The arms of a spraying drone are carbon tubes, 30 mm outside and only 1 mm in the wall. Fittings are screwed and clamped to both ends, which such a wall can't bear alone. This part goes inside each end.

- Tube bore: 28 mm.
- Two M3 screws come in from one side, 12 and 18.5 mm from the tube's end. Their tips reach 3.8 mm past the tube's inner face, and they need a thread here.
- At the motor end a split clamp squeezes the last 35 mm of the tube from outside. Collars at its screws stop it after 0.2 mm.
- A motor lead with its plug passes through. The plug needs 17 mm, and a rubber liner 1 mm thick protects the lead.
- Vibration from the rotor throughout each flight.
- Four arms, two ends each, 1,500 aircraft: 12,000 a year.

A plain ring does the work: it backs the thin wall under 26 of the clamp's 35 mm and gives the screws metal to bite. The other 9 mm, with one pair of the clamp's screws, press on bare tube. There the collars save the wall: flattening a ring of 14.5 mm mean radius and 1 mm wall by 0.2 mm strains it by about 1.07 x 1 x 0.2 / 14.5² = 0.1%, and woven carbon bears several times that. It is turned from 6061-T6 bar, and 12,000 a year suits a bar-fed lathe.

The outside is 27.9 mm, which leaves 0.05 mm all round for adhesive. Over 26 mm of length the bond covers π x 27.9 x 26 = 2,280 mm², so the screws don't carry the joint alone.

The bore is 20 mm. The liner takes it to 18 mm, and the plug still passes. What remains is a wall of 3.95 mm, nearly eight turns of M3 thread, and the screw tips end just short of the bore and the liner.

The inner end has a 0.5 mm chamfer to lead it into the tube. The anodised skin keeps the aluminium from touching the carbon, where damp would corrode it.

The model, in CadQuery:

```python
"""Tube ferrule."""

import cadquery as cq

TUBE_BORE = 28
TUBE_START = 1
LUG_SCREWS = (13, 19.5)
FERRULE_D, FERRULE_BORE, FERRULE_LENGTH = TUBE_BORE - 0.1, 20, 26


def make_tube_ferrule():
    """Stiffens an end of the tube, and takes the two cross screws of the fitting outside; z runs into the tube from its end. LUG_SCREWS count from TUBE_START (1 mm) outside that end."""
    ferrule = (
        cq.Workplane("XY")
        .circle(FERRULE_D / 2)
        .circle(FERRULE_BORE / 2)
        .extrude(FERRULE_LENGTH)
        .faces(">Z")
        .edges(cq.selectors.RadiusNthSelector(-1))
        .chamfer(0.5)
    )
    screws = (
        cq.Workplane("YZ")
        .workplane(offset=8)
        .pushPoints([(0, x - TUBE_START) for x in LUG_SCREWS])
        .circle(3 / 2)
        .extrude(15 - 8)
    )
    return ferrule.cut(screws)


result = make_tube_ferrule()
```
